- Carries an air cleaner's shelf on the flywheel housing of a four-cylinder diesel.
- Datum: the middle of the housing's top pad, x toward the alternator. The pad is 120 mm long (x) and 130 mm wide, with M10 threads, 22 mm deep, at (±36, ±25).
- The shelf is 10 mm steel. Its underside lies 45 mm above the pad, from x -60 to 120, and it is at least 142 mm wide. Four 28 mm holes in it let a socket down to the M10 threads.
- Bolt heads with 18 mm flanges sit under the shelf at x 27 and 103, y -83 and 127.
- Past x 60 the housings rise to 9.5 mm below the pad.
- The cylinder block's flat rear end stands at x -60, from y -110 to 110, and rises 215 mm above the pad.
- The cleaner weighs 3.6 kg, with its middle at (65, 80), 175 mm up.
- The engine shakes at 25 and 50 Hz, and the bracket must not resonate there.
- Oil mist and warmth.
- 200 a year.

Strength is easy here, as the cleaner weighs only 3.6 × 9.81 = 35 N. But it sits high, past the pad's end and to one side, so stiffness decides.

I fold a U from 6 mm S235, 130 mm wide and 117 mm long, with its base on the pad and its legs up to the shelf. Welded to the shelf it becomes a box, which twists far less than an open channel. The lowest resonance should be near 145 Hz, an estimate still to be tested.

The legs run on 54 mm past the pad as gussets under the overhanging shelf. They taper from 28 to 12 mm deep. They start 17 mm above the pad because the bend ends at 14, and so they stay flat. They also pass well above the housings and 9 mm from the nearest bolt flange.

A U as long as the pad would touch the cylinder block at x -60, with no room for paint or for errors in cutting and welding. So the U stops 3 mm short of the block, at x -57. The shelf needs the same gap, and I ask its designer to start it at x -57 too, 3 mm later than in the brief.

The shelf is at least 6 mm wider than the U on each side, which leaves room for the weld. Four 11 mm holes take M10 bolts. The part is powder coated except on its seat and under the bolt heads, where paint would creep and loosen the bolts.

The model, in build123d:

```python
"""Cleaner bracket. Its cheeks run out under the shelf as gussets. Welded to that, it is a box whose modes lie far above the engine's 25 and 50 Hz.
The origin is on the crankshaft's axis, at the flywheel housing's face toward the alternator; the middle of the pad is at (-70, 0, 235)."""

from build123d import *

BEND_RADIUS = {0.8: 1, 1.5: 1.5, 2: 2, 3: 3, 4: 5, 5: 6, 6: 8, 8: 10, 10: 12}  # inside, by thickness
CLEAR = {4: 4.5, 5: 5.5, 6: 6.6, 8: 9, 10: 11, 12: 13.5, 16: 17.5}  # ISO 273, medium
HOUSING_BACK = -130
CLEANER_SEAT = 290
HOUSING_PAD = 235
PAD_X = (HOUSING_BACK, -10)
BLOCK_GAP = 3  # to the cylinder block's end, for paint and for errors in cutting and welding
PAD_W = 130
CLEANER_FOOT = ((-60, 50), (-102, 146))
CLEANER_T = 6
CLEANER_SHELF_T = 10
PAD_PITCH = (72, 50)
X, Y, Z = Vector(1, 0, 0), Vector(0, 1, 0), Vector(0, 0, 1)
CUT = Mode.SUBTRACT


def about(size, middle=0):
    return middle - size / 2, middle + size / 2


def corners(pitch, middle=(0, 0)):
    return [(u, v) for u in about(pitch[0], middle[0]) for v in about(pitch[1], middle[1])]


def bend_zone(t):
    return BEND_RADIUS[t] + t


def across(axis, at):
    """The plane square to X, Y or Z; its coordinates are the two other axes, in the order x, y, z."""
    return Plane.YZ.offset(at) if axis.X else Plane.XZ.offset(-at) if axis.Y else Plane.XY.offset(at)


def outline(plane, points):
    """A sketch through points (u, v) or (u, v, corner radius)."""
    with BuildSketch(plane) as sketch:
        with BuildLine():
            Polyline(*[p[:2] for p in points], close=True)
        make_face()
        for u, v, radius in (p for p in points if len(p) == 3):
            fillet(sketch.vertices().sort_by_distance((u, v, 0))[0], radius)
    return sketch.sketch


def prism(axis, span, points, mode=Mode.ADD):
    extrude(outline(across(axis, min(span)), points), abs(span[1] - span[0]), dir=axis, mode=mode)


def rounds(axis, span, d, places=((0, 0),), bore=0, mode=Mode.ADD):
    """Circles or rings, extruded along an axis."""
    with BuildSketch(across(axis, min(span))) as sketch:
        with Locations(*places):
            Circle(d / 2)
            if bore:
                Circle(bore / 2, mode=CUT)
    extrude(sketch.sketch, abs(span[1] - span[0]), dir=axis, mode=mode)


def holes(axis, span, d, places=((0, 0),)):
    rounds(axis, span, d, places, mode=CUT)


def fold(axis, span, path, t, radius=None):
    """Bent sheet along an axis. The path follows one face; the metal lies to its left, or to its right if t is negative."""
    points, radius = [Vector(*p) for p in path], radius or BEND_RADIUS[abs(t)]
    normals = [Z.cross((b - a).normalized()) for a, b in zip(points, points[1:])]
    face, back = [], []
    for point, before, after in zip(points, [normals[0], *normals], [*normals, normals[-1]]):
        behind, turning = point + (before + after) * (t / (1 + before.dot(after))), before.cross(after).Z * t
        radii = [(radius + abs(t),), (radius,)] if abs(turning) > 1e-6 else [(), ()]
        face.append((point.X, point.Y, *radii[turning < 0]))
        back.append((behind.X, behind.Y, *radii[turning > 0]))
    prism(axis, span, face + back[::-1])


def channel(axis, span, us, web, tips, t):
    """A folded U with its outside at us and web, and its legs ending at tips."""
    fold(axis, span, [(us[0], tips), (us[0], web), (us[1], web), (us[1], tips)], t if tips > web else -t)


PAD_SCREWS = corners(PAD_PITCH, (sum(PAD_X) / 2, 0))

top, nose, root = CLEANER_SEAT - CLEANER_SHELF_T, CLEANER_FOOT[0][1] - CLEANER_T, HOUSING_PAD + bend_zone(CLEANER_T) + CLEANER_T / 2
with BuildPart() as bracket:
    channel(X, (PAD_X[0] + BLOCK_GAP, PAD_X[1]), about(PAD_W), HOUSING_PAD, top, CLEANER_T)
    for y in about(PAD_W - CLEANER_T):
        prism(Y, about(CLEANER_T, y), [(PAD_X[1], root), (nose, top - 2 * CLEANER_T), (nose, top), (PAD_X[1], top)])
    holes(Z, (HOUSING_PAD, top), CLEAR[10], PAD_SCREWS)

result = bracket.part
```
